One of a pair of side supports that hang a turning tool holder under an air cylinder.

- Datum: the pivot axis, at mid-thickness; x toward the cylinder's middle, y up.
- Above: the cylinder's flat end at y = 49.4, 44 mm square, centred at x = 20. Two M5 screws come down through it at x = 3 and 37, reaching 7.5 mm past its end.
- Pivot: an 8 mm pin in a flanged bush, 12 mm outside, 10 mm long with its 2 mm flange on the inner side.
- A padded M5 stop bolt at y = 25 points to −x. Its pad must reach x = −14; head and pad are 6 mm long, its lock nut 2.5 mm.
- The cylinder's side is 5 mm outward from mid-thickness.
- Loads: about 350 N at the pivot, 230 N on the stop.
- The pivot must be square to the cylinder.
- 800 a year.

Seen from the side, this is an inverted L: a bar under the cylinder and a slim leg down to the pivot. It is laser cut from 9.53 mm 6061-T6, which stays just inside the cylinder's side.

A laser-cut edge isn't square enough to set the pivot, so the edge that seats on the cylinder is milled. The bush's seat is reamed to 11.98 mm for a press fit, with a lead-in at each face, so either side can face inward. The eye's 10 mm radius leaves 4 mm round the bush.

The bar is 8 mm deep, enough for the 7.5 mm of M5 screw that reaches it. The leg's back edge lies at x = −4 beside the stop. That leaves 10 mm to the pad's face: 6 for head and pad, 2.5 for the nut and 1.5 for setting. The stop's thread runs through 14 mm of leg.

The part in OpenSCAD (millimetres):

```openscad
// Cheek. A bar that the cylinder's screws go into, and a slim leg down to the pivot.

$fn = 96;
eps = 0.01;

BAR = 9.53;
PRESS = 0.02;  // a reamed seat is this much smaller than the pin or bush that is pressed in
LEAD_IN = 0.5;
SCREW_D = 5;
PITCH = 0.8;
CORE = 4.2;

CYLINDER = 44;
CYLINDER_STROKE = 45;
CYLINDER_HOLES = 34;
ROD_OUT = 7;
CYLINDER_L = CYLINDER_STROKE + 34.5;
TIE_SCREW_L = 90;
TIE_SCREW_GRIP = CYLINDER_L + 3;
PIVOT_OFFSET = 20;
CRANK = 30;
FLIP = 90;
YOKE_TOP = 16;
ROD_NUT_T = 5.2;
PIVOT_DROP = ROD_OUT + ROD_NUT_T + YOKE_TOP + CRANK * sin(FLIP / 2);
// the eye, the leg's edge behind the pivot, and the bar under the cylinder
CHEEK_R = 10;
CHEEK_BACK = 4;
CHEEK_BAR = 8;
BUSH_D = 12;
WRIST_STOP_ARM = 25;  // a padded bolt in each cheek sets the tool square to the mould

right = PIVOT_OFFSET + CYLINDER / 2;
under = PIVOT_DROP - CHEEK_BAR;

function unit(v) = v / norm(v);
function xy(c) = [c[0], c[1]];

// The points of an arc of radius r that rounds corner p between its neighbours a and b.
function arc(a, p, b, r) =
    let (u = unit(a - p), v = unit(b - p),
         half = acos(u * v) / 2,
         centre = p + unit(u + v) * r / sin(half),
         from = p + u * r / tan(half) - centre,
         start = atan2(from[1], from[0]),
         sweep = sign(cross(-u, v)) * (180 - 2 * half),
         n = ceil($fn * abs(sweep) / 360))
    [for (i = [0 : n]) centre + r * [cos(start + sweep * i / n), sin(start + sweep * i / n)]];

// A polygon of corners [x, y] or [x, y, radius].
module outline(corners) {
    n = len(corners);
    polygon([
        for (i = [0 : n - 1])
            let (c = corners[i])
            each len(c) == 3
                ? arc(xy(corners[(i + n - 1) % n]), xy(c), xy(corners[(i + 1) % n]), c[2])
                : [c]
    ]);
}

// A blind thread down from z = 0, with the tap drill's hole below.
module tapped_hole(d, depth) {
    translate([0, 0, -depth])
        cylinder(d = d, h = depth + 0.3);
    translate([0, 0, -depth - 2 * PITCH])
        cylinder(d = CORE, h = 2 * PITCH + eps);
}

// A reamed hole for a bush through a plate of thickness t, with a lead-in at both ends.
module press_seat(d, t) {
    cylinder(d = d - PRESS, h = t + 2 * eps, center = true);
    for (turn = [0, 180])
        rotate([turn, 0, 0])
            translate([0, 0, t / 2 - 2 * LEAD_IN])
                cylinder(r1 = d / 2 - LEAD_IN, r2 = d / 2 + LEAD_IN + eps, h = 2 * LEAD_IN + eps);
}

module cheek() {
    difference() {
        linear_extrude(BAR, center = true)
            outline([
                [-CHEEK_R, -CHEEK_R, CHEEK_R - 0.5],
                [CHEEK_R, -CHEEK_R, CHEEK_R - 0.5],
                [CHEEK_R, under, 5],
                [right, under],
                [right, PIVOT_DROP],
                [-CHEEK_BACK, PIVOT_DROP],
                [-CHEEK_BACK, 13, 6],
                [-CHEEK_R, 4, 9]
            ]);

        press_seat(BUSH_D, BAR);

        // the cylinder's tie screws
        for (s = [-1, 1])
            translate([PIVOT_OFFSET + s * CYLINDER_HOLES / 2, PIVOT_DROP, 0])
                rotate([-90, 0, 0])
                    tapped_hole(SCREW_D, TIE_SCREW_L - TIE_SCREW_GRIP + 2 * PITCH);

        // the wrist stop, through the leg
        translate([-CHEEK_BACK - 0.3, WRIST_STOP_ARM, 0])
            rotate([0, 90, 0])
                cylinder(d = SCREW_D, h = CHEEK_BACK + CHEEK_R + 0.3 + eps);
    }
}

cheek();
```
